A track belt must run at 59.7 mm diameter on both sides of a toothed disc, and its lugs must not wander sideways out of the disc's pockets. One of these pieces goes on each face of the disc, which is 32 mm wide and has four M4 threads in each face, 10.5 mm deep, evenly spaced on a 33 mm circle, the nearest 45° from its keyway. The stack sits on a 15 mm shaft between retaining rings of 18.5 mm outside diameter, 64 mm apart. It is slid on from the shaft's end over a 5 mm key that stands 2 mm proud and finally lies wholly inside the disc. Belt pull loads each piece with up to 455 N. It runs wet and gritty, and 80 are made yearly.

Two rims share the 64 − 32 = 32 mm beside the disc, so each is 16 mm thick. A plain ring, turned from 6061 bar and anodised, is enough: it carries the belt and its flat face closes the pockets.

The keyway looks unnecessary, as the key never touches a seated rim. Without it, though, the inner rim could not pass the key on its way along the shaft. I broach it in both, so that one part serves either side.

Four countersunk M4 × 25 screws hold it, with 9 mm in the disc's threads. Their sunk heads stay 12 mm from the axis and clear the retaining ring, whose edge is at 9.3. The outer edges have 1 mm chamfers, so the belt meets no sharp corner.

CAD program (CadQuery, mm):

```python
"""Sprocket rim."""

import math
import cadquery as cq

CARCASS = 4
LUG_PITCH = 25
WHEEL_W = 64
GROOVE_W = 32
TEETH = 8
RIM_PCD = 33
SPROCKET_D = round(TEETH * LUG_PITCH / math.pi - CARCASS, 1)
RIM_W = (WHEEL_W - GROOVE_W) / 2
SHAFT_D = 15
CLEAR = {2: 2.4, 2.5: 2.9, 3: 3.4, 4: 4.5, 5: 5.5, 6: 6.6, 8: 9}  # clearance holes


def sink(work, size):
    """Clearance hole with a 90 degree countersink for an ISO 10642 head at each point of work."""
    return work.cskHole(CLEAR[size], 2.24 * size, 90)


KEY_W = 5
KEY_TOP = 9.8


def keyway(length):
    return cq.Workplane("XY").box(KEY_TOP, KEY_W, length, centered=(False, True, False))


rim = (
    cq.Workplane("XY")
    .circle(SPROCKET_D / 2)
    .extrude(RIM_W)
    .faces("|Z")
    .edges()
    .chamfer(1)
    .faces(">Z")
    .workplane(origin=(0, 0, 0))
    .hole(SHAFT_D)
    .faces("|Z")
    .edges(cq.selectors.RadiusNthSelector(0))
    .chamfer(0.5)
)
rim = sink(rim.faces(">Z").workplane(origin=(0, 0, 0)).polarArray(RIM_PCD / 2, 45, 360, 4), 4)
rim = rim.cut(keyway(RIM_W))

result = rim
```
